Under the turning table of a welding positioner, two brushes collect the return current, 350 A at 60 % duty, and this part joins their terminals so that one lead serves both. From the first terminal, the second lies 30 mm across and 59 mm along; both end in flat 16 mm brass faces with M8 threads, in one plane 10 mm below an earthed steel plate. The lead leaves at the first terminal through a 17 mm hexagon post, the second is clamped by a screw with an 18 mm washer, and 200 are needed yearly.

Since the lead leaves at the first terminal, the bar carries only the second brush's share, normally 175 A. A flat copper strip 24 mm wide and 4 thick has 60 mm² left beside its screw hole, so that is 2.9 A/mm². If the first brush lifted, the whole 350 A would pass at 5.8 A/mm² for a while.

The terminals are 66 mm apart and level, so no bend is needed. The strip has round ends of 12 mm radius about each screw, which cover the 18 mm washer and the hexagon post with metal to spare. Holes of 9 mm let the M8 screws take up small errors between the two terminals.

The bar lies flat against the terminals, so the 10 mm gap to the earthed plate is kept. It is laser cut and then tinned, to keep the contact faces from oxidising.

The part in FreeCAD (millimetres):

```python
"""Bus bar. The origin lies on the turning table's axis, level with the bar's underside; the first terminal is at (135, -8), and the face at z = 4 lies against both terminals."""

import math
import FreeCAD as App
import Part
from FreeCAD import Vector


def polar(radius, angle, at=(0, 0)):
    return Vector(at[0] + radius * math.cos(math.radians(angle)), at[1] + radius * math.sin(math.radians(angle)), 0)


CLEAR = {3: 3.4, 4: 4.5, 5: 5.5, 6: 6.6, 8: 9, 10: 11, 12: 13.5, 16: 17.5}
BRUSHES = [(135, -8), (165, 51)]
BUS_BAR = (24, 4)


def hull(*circles):
    """A face round circles (a, b, radius) that are given anticlockwise, with tangents between them."""
    pairs = list(zip(circles, circles[1:] + circles[:1]))
    normals = [math.degrees(math.atan2(q[1] - p[1], q[0] - p[0]) - math.acos((p[2] - q[2]) / math.dist(p[:2], q[:2]))) for p, q in pairs]
    edges = []
    for k, (p, q) in enumerate(pairs):
        first, sweep = normals[k - 1], (normals[k] - normals[k - 1]) % 360
        edges.append(Part.Arc(*[polar(p[2], first + sweep * f, p) for f in (0, 0.5, 1)]).toShape())
        edges.append(Part.LineSegment(polar(p[2], normals[k], p), polar(q[2], normals[k], q)).toShape())
    return Part.Face(Part.Wire(edges))


bar = hull(*[(*at, BUS_BAR[0] / 2) for at in BRUSHES]).extrude(Vector(0, 0, BUS_BAR[1]))
for x, y in BRUSHES:
    bar = bar.cut(Part.makeCylinder(CLEAR[8] / 2, BUS_BAR[1] + 2, Vector(x, y, -1)))

result = bar
Part.show(result)
```
